A circuit board stands upright behind a sheet-metal wall, 19 mm from it, held by a rail along each side. Connectors on the board fill the gap to within 3 mm of one rail's screw line. Plugging in pushes along the rail with about 50 N.

Datum: the lower wall screw, heights along the rail.

- Wall: holes for M3 screws at 0 and 129.
- Board: M3 screws at 11 and 116, from the opposite side.
- Both rows lie on one line. Screws reach up to 6.4 mm into the rail.
- Free height: −15 to 137.

Air side of a vacuum robot, indoors. The two rails should be the same part. 240 a year.

The gap sets the rail's width at 19 mm, and the connectors limit its thickness to under 6. A section of 5 x 19 mm fits both. The usual flat bar is 5 x 20, so the rail is sawn to 142 mm from 6061, milled to 19 mm wide, then drilled and tapped in a jig.

All threads go into the narrow edges: two M3 toward the wall, two toward the board, each 7.5 mm deep for screws that reach 6.4. In a 5 mm edge an M3 thread leaves 1 mm of metal each side, enough for these loads.

With their drill points the holes end 9 mm deep, short of the bar's middle. All of them lie on the middle of the edge, so one part serves both sides. The ends stand 7 and 6 mm beyond the outer screws.

The model, in build123d:

```python
"""Board rail. z = 0 is its lower end, 7 mm below the lower wall screw; the wall is on the -y side.

RAIL_Z, RAIL_FRONT and RAIL_REAR count from a level 128 mm below that screw.
"""

import math
from build123d import *

PITCH = {2: 0.4, 2.5: 0.45, 3: 0.5, 4: 0.7, 5: 0.8, 6: 1}
POINT = 140  # drill point
RAIL_T = 5
RAIL_W = 19
RAIL_Z = (121, 263)
RAIL_FRONT = (128, 257)
RAIL_REAR = (139, 244)


def outline(profile):
    """The (r, z) corners of a turned section from its (diameter, z) or (diameter, z, chamfer) corners."""
    points = []
    for k, (d, z, *c) in enumerate(profile):
        for e, w, *_ in (profile[k - 1], profile[(k + 1) % len(profile)]) if c else ():
            run = math.hypot((e - d) / 2, w - z)
            points.append((d / 2 + (e - d) / 2 * c[0] / run, z + (w - z) * c[0] / run))
        points += [] if c else [(d / 2, z)]
    return points


def section(profile):
    with BuildSketch(Plane.XZ) as sketch:
        Polygon(*outline(profile), align=None)
    return sketch.sketch


def turned(profile):
    with BuildPart() as part:
        revolve(section(profile), Axis.Z)
    return part.part


def cone(d):
    return d / 2 / math.tan(math.radians(POINT / 2))


def drilled(d, thread):
    """How deep the tap drill goes at its full diameter."""
    return thread + 2 * PITCH[d]


class TappedHole(BasePartObject):
    def __init__(self, d, thread):
        core, deep = d - PITCH[d], drilled(d, thread)
        super().__init__(turned([(0, 0), (d, 0), (d, -thread), (core, -thread), (core, -deep), (0, -deep - cone(core))]), mode=Mode.SUBTRACT)


RAIL_THREAD = 7.5

with BuildPart() as rail:
    Box(RAIL_T, RAIL_W, RAIL_Z[1] - RAIL_Z[0], align=(Align.CENTER, Align.CENTER, Align.MIN))
    with Locations(*[Location((0, s * RAIL_W / 2, z - RAIL_Z[0]), (-90 * s, 0, 0)) for s, row in ((-1, RAIL_FRONT), (1, RAIL_REAR)) for z in row]):
        TappedHole(3, RAIL_THREAD)

result = rail.part
```
